This is the rear wall of a welded vacuum chamber, 500 x 500 inside and 550 x 550 over its side walls. Full atmosphere presses on it; oxygen plasma touches its inner face.

Datum: the wall's centre, x right and z up, seen from the chamber's front.
- Pump port: tube spigot 43.4 diameter, 1.7 wall, at (0, -128). Vent port: spigot 18.9, 1.45 wall, at (190, -128). Both stay for good and must be leak-tight.
- Power feedthrough at (-120, 80): shank 29.8; it seals on the outer face with an O-ring 38 x 3, and takes four M5 on a 70 circle at 45°.
- Inside, M6 at (±120, ±140) and (±55, -128).
- Outside, M6 at (-190 and 220, 45 and 260), (-160, 150), (-160, 235) and (-220, -200); M5 at (28, 215), (28, 249), (62, 60) and (62, 194).

Sixty a year.

Atmosphere on a 500 mm square held at its edges gives 0.308 x 0.101 x 500² / 25² = 12.4 MPa in a 25 mm plate, and under 0.1 mm of sag. The thickness also takes blind threads from both sides: 15 mm of thread, with at least 8 mm of solid metal left behind every core hole. No screw can open a leak.

I choose 5083 because it welds well and keeps useful strength beside the seam. The plate is 550 square, to cover the ends of the side walls.

A thin port spigot won't fuse evenly with a thick plate. So a groove 4 mm wide and 3 mm deep is milled round each port hole on the inside. It leaves a 2 mm lip, close to the spigot's own wall, for an edge weld that traps no gas on the vacuum side.

Milling takes two set-ups. Edges, port holes and inner threads come from inside; the feedthrough's groove, 2.25 deep for 25% squeeze, and the outer threads come from outside.

The model, in CadQuery:

```python
"""Chamber back."""

import math
import cadquery as cq

ROOM = 500
WALL = 25
OUTER = ROOM + 2 * WALL
PORT_Z = -128
VENT_X = 190
WELD_LIP = 2
WELD_RELIEF = 4
RELIEF_DEEP = 3
CHAMBER_EARTH = (-220, -200)  # on the back wall
MOUNT_Z = 140
BUS_X = 120
BAFFLE_X = 55
FEED_Z = 80
FEED_BORE = 30
FEED_PCD = 70
FEED_WALL_SEAL = 38
FACE_GROOVE_W = 4
FACE_GROOVE_DEEP = 2.25
LOAD_Z = 232
CHASSIS_SCREWS = [(x, z) for x in (-190, 220) for z in (45, 260)]
MATCH_STANDOFFS = [(-160, 150), (-160, 235)]
EARTH_STRAP_SCREWS = [(28, LOAD_Z - 17), (28, LOAD_Z + 17)]
MOTOR_BRACKET_SCREWS = [(62, 60), (62, 194)]
PORT_HOLE = {16: 19, 40: 43.5}
THREAD_PITCH = {5: 0.8, 6: 1}
TAP_DEEP = {5: 15, 6: 15}  # blind threads in the chamber's plates and door


def core_hole(d):
    return round(d - THREAD_PITCH[d] + 0.01, 1)


def tap(part, d, depth, places):
    """Blind threads; the core holes go two pitches deeper."""
    core_depth = depth + math.copysign(2 * THREAD_PITCH[d], depth)
    return (
        part.pushPoints(places).circle(d / 2).cutBlind(depth)
        .pushPoints(places).circle(core_hole(d) / 2).cutBlind(core_depth)
    )


def bolt_circle(d, count, start=0, middle=(0, 0)):
    angles = [math.radians(start + 360 * k / count) for k in range(count)]
    return [(middle[0] + d / 2 * math.cos(a), middle[1] + d / 2 * math.sin(a)) for a in angles]


FEED_SCREWS = bolt_circle(FEED_PCD, 4, 45, (-BUS_X, FEED_Z))
INNER_TAPS = [(x, z) for x in (-BUS_X, BUS_X) for z in (-MOUNT_Z, MOUNT_Z)] + [(-BAFFLE_X, PORT_Z), (BAFFLE_X, PORT_Z)]
BACK_TAPS = {5: FEED_SCREWS + EARTH_STRAP_SCREWS + MOTOR_BRACKET_SCREWS, 6: CHASSIS_SCREWS + MATCH_STANDOFFS + [CHAMBER_EARTH]}


def port_hole(part, size, place):
    """A relief round each hole leaves a lip as thin as the port's spigot, for an edge weld from inside."""
    lip = PORT_HOLE[size] / 2 + WELD_LIP
    return (
        part.pushPoints([place]).circle(PORT_HOLE[size] / 2).cutBlind(-WALL)
        .pushPoints([place]).circle(lip + WELD_RELIEF).circle(lip).cutBlind(-RELIEF_DEEP)
    )


# The workplanes' normal is -Y: cuts from the back face are positive, from the inner face negative.
back_face = cq.Workplane("XZ")
inner_face = cq.Workplane("XZ", origin=(0, -WALL, 0))

back = back_face.rect(OUTER, OUTER).extrude(WALL)

# The feedthrough's bore and the groove of its vacuum face seal
back = (
    back.pushPoints([(-BUS_X, FEED_Z)]).circle(FEED_BORE / 2).cutBlind(WALL)
    .pushPoints([(-BUS_X, FEED_Z)])
    .circle(FEED_WALL_SEAL / 2 + FACE_GROOVE_W)
    .circle(FEED_WALL_SEAL / 2)
    .cutBlind(FACE_GROOVE_DEEP)
)
for d, places in BACK_TAPS.items():
    back = tap(back, d, TAP_DEEP[d], places)

back = back.copyWorkplane(inner_face)
back = port_hole(back, 40, (0, PORT_Z))
back = port_hole(back, 16, (VENT_X, PORT_Z))
back = tap(back, 6, -TAP_DEEP[6], INNER_TAPS)

result = back
```
